- Cushions a pair of vehicle batteries in three places: under the hold-down strap and at both ends of their cradle. One shape should serve all three.
- Strap: 50 mm wide, flat over 204 mm, centred across the joint between the batteries. Its underside is 4 mm above their tops, which are 197 mm wide.
- Cradle ends: walls 190 mm wide, flat from 2 to 58 mm above the floor, with a 5.5 mm gap to the battery.
- Each battery weighs 13 kg. Braking at 0.18 g presses both against one end with 46 N.
- The batteries come out upwards every few years, past the end pads.
- Thirty a year.

One thickness has to suit two gaps. Foam of 6 mm is squeezed by 2 mm, a third, under the strap, where it must press the batteries down. At the ends it is squeezed by only 0.5 mm, so the batteries can still slide past.

The strap sets the 50 mm width, which also fits the 56 mm of flat end wall. The 180 mm length stays inside the 190 mm walls and covers most of a battery's width. Across the joint, each battery gets 25 mm of the pad.

Braking gives 46 N/(180 × 50 mm²) = 5 kPa at an end. The pads are laser cut from sheet with 3 mm corners and glued to strap and walls, so they stay behind when the batteries come out.

CAD program (CadQuery, mm):

```python
"""Battery pad."""

import cadquery as cq

CLAMP_W = 50
PAD_T = 6

result = (
    cq.Workplane("XY")
    .box(180, CLAMP_W, PAD_T, centered=(True, True, False))
    .edges("|Z")
    .fillet(3)
)
```
